- Last pinion before a steering servo's output, and the most heavily loaded: 119 N at its teeth at stall, with shocks from the wheels.
- Datum: underside of the output wheel, z up.
- Output wheel: hardened stainless steel, 39 teeth, module 0.4, 20°, profile shift −0.5, 3 mm thick, on an axis 10.4 mm away.
- The wheel that drives this pinion is hardened steel, 2 mm thick, from z 3.4 to 5.4. It must be fixed to it without slip.
- It turns on a bronze bush, 3.014 mm outside, which must stay fast in it.
- A thrust face above lies at z 5.7. A neighbouring wheel passes below at z −0.35.
- Up to 240 rpm, greased.
- 10,000 a year.

The centres give 13 teeth. Against a 3 mm face, 119 N makes a contact stress of about 0.418 x √(127 x 205,000 / (3 x 0.667)) = 1,500 MPa, so the pinion is 42CrMo4, hardened to 52 HRC after hobbing.

A profile shift of +0.5 thickens the roots and gives a 4.6 mm root circle. With a 3 mm bore, 0.8 mm of steel remains around the bush. Hardening moves the metal slightly, so the bore and the seat for the wheel are ground afterwards in one holding, which keeps them concentric.

The teeth run the whole length of 5.65 mm. Over 2.15 mm at one end they are turned down to 5.6 mm, and there they press into a toothed hole in the driving wheel. The shortened teeth take the torque, and the step locates the wheel. The full teeth are 3.5 mm long, against the output wheel's 3 mm.

The part in CadQuery (millimetres):

```python
"""Third pinion, drawn upside down: z = 0 is the end that carries the driving wheel, 5.55 above the brief's datum, and z runs down from there."""

import math
import cadquery as cq

FLOAT = 0.15  # end play of what lies between two shells
MESH_4 = (0.4, 13, 39, 0.5, 0.03)
PRESSURE_ANGLE = 20
ADDENDUM, DEDENDUM, ROOT_ROUND = 0.95, 1.25, 0.25  # in modules: the tips are turned short, for a wider land and more room in the roots
PINION_BACKLASH = 0.01  # the wheel takes the rest


def pinion_of(mesh):
    return mesh[0], mesh[1], mesh[3], PINION_BACKLASH


def tip_d(gear):
    module, teeth, shift, _ = gear
    return module * (teeth + 2 * (shift + ADDENDUM))


def root_d(gear):
    module, teeth, shift, _ = gear
    return module * (teeth + 2 * (shift - DEDENDUM))


BUSH_PROUD = 0.1
GEAR_BUSH_D = 3
BREAK = 0.1
FIRST_Z = 18.6
FIRST_FACE = 0.9
SECOND_FACE = 1.3
THIRD_FACE = 2
STEP = FLOAT + 0.25  # from one gear up to the next that passes over it: 0.25 is left when the lower has used all its end play
THIRD_STUB = 5.6
OUTPUT_FACE = 3
SECOND_WHEEL_Z = FIRST_Z + FIRST_FACE + STEP
THIRD_Z = SECOND_WHEEL_Z + SECOND_FACE + STEP
OUTPUT_WHEEL_Z = THIRD_Z + BREAK
OUTPUT_WHEEL_TOP = OUTPUT_WHEEL_Z + OUTPUT_FACE
THIRD_WHEEL_Z = OUTPUT_WHEEL_TOP + STEP
LUG_TOP = THIRD_WHEEL_Z + THIRD_FACE
UPPER_BEARING_Z = LUG_TOP + STEP
BUSH_Z = UPPER_BEARING_Z - BUSH_PROUD
GEARS_TOP = BUSH_Z - FLOAT
THIRD_L = GEARS_TOP - THIRD_Z


def toothed(gear):
    """An involute gear's outline with round roots, and a tooth on +x."""
    module, teeth, shift, backlash = gear
    alpha = math.radians(PRESSURE_ANGLE)
    base, root, tip = module * teeth / 2 * math.cos(alpha), root_d(gear) / 2, tip_d(gear) / 2
    thick = module * (math.pi / 2 + 2 * shift * math.tan(alpha)) - backlash
    heel = root + ROOT_ROUND * module
    foot = max(base, heel)
    middle = (foot + tip) / 2

    def point(r, side, tooth):
        roll = math.acos(min(base / r, 1))
        half = thick / (module * teeth) + math.tan(alpha) - alpha - math.tan(roll) + roll
        turn = 2 * math.pi * tooth / teeth + side * half
        return r * math.cos(turn), r * math.sin(turn)

    outline = cq.Workplane("XY").moveTo(*point(heel, -1, 0))
    for k in range(teeth):
        if foot > heel:
            outline = outline.lineTo(*point(foot, -1, k))
        outline = (
            outline.threePointArc(point(middle, -1, k), point(tip, -1, k))
            .threePointArc(point(tip, 0, k), point(tip, 1, k))
            .threePointArc(point(middle, 1, k), point(foot, 1, k))
        )
        if foot > heel:
            outline = outline.lineTo(*point(heel, 1, k))
        outline = outline.threePointArc(point(root, 0, k + 0.5), point(heel, -1, k + 1))
    return outline.close()


def half_section(points):
    """A turned outline of (diameter, z) points, to be revolved about z."""
    return cq.Workplane("XZ").polyline([(d / 2, z) for d, z in points]).close()


def pinion_blank(gear, bore, stub, length, stub_l):
    """Its stub is at the bottom."""
    tip = tip_d(gear)
    return [(bore, 0), (stub - 2 * BREAK, 0), (stub, BREAK), (stub, stub_l), (tip, stub_l), (tip, length - BREAK), (tip - 2 * BREAK, length), (bore, length)]


THIRD_PINION = pinion_blank(pinion_of(MESH_4), GEAR_BUSH_D, THIRD_STUB, THIRD_L, GEARS_TOP - THIRD_WHEEL_Z)
blank = THIRD_PINION
gear = pinion_of(MESH_4)

result = (
    half_section(blank)
    .revolve(360, (0, 0, 0), (0, 1, 0))
    .intersect(toothed(gear).extrude(blank[-1][1]))
)
```
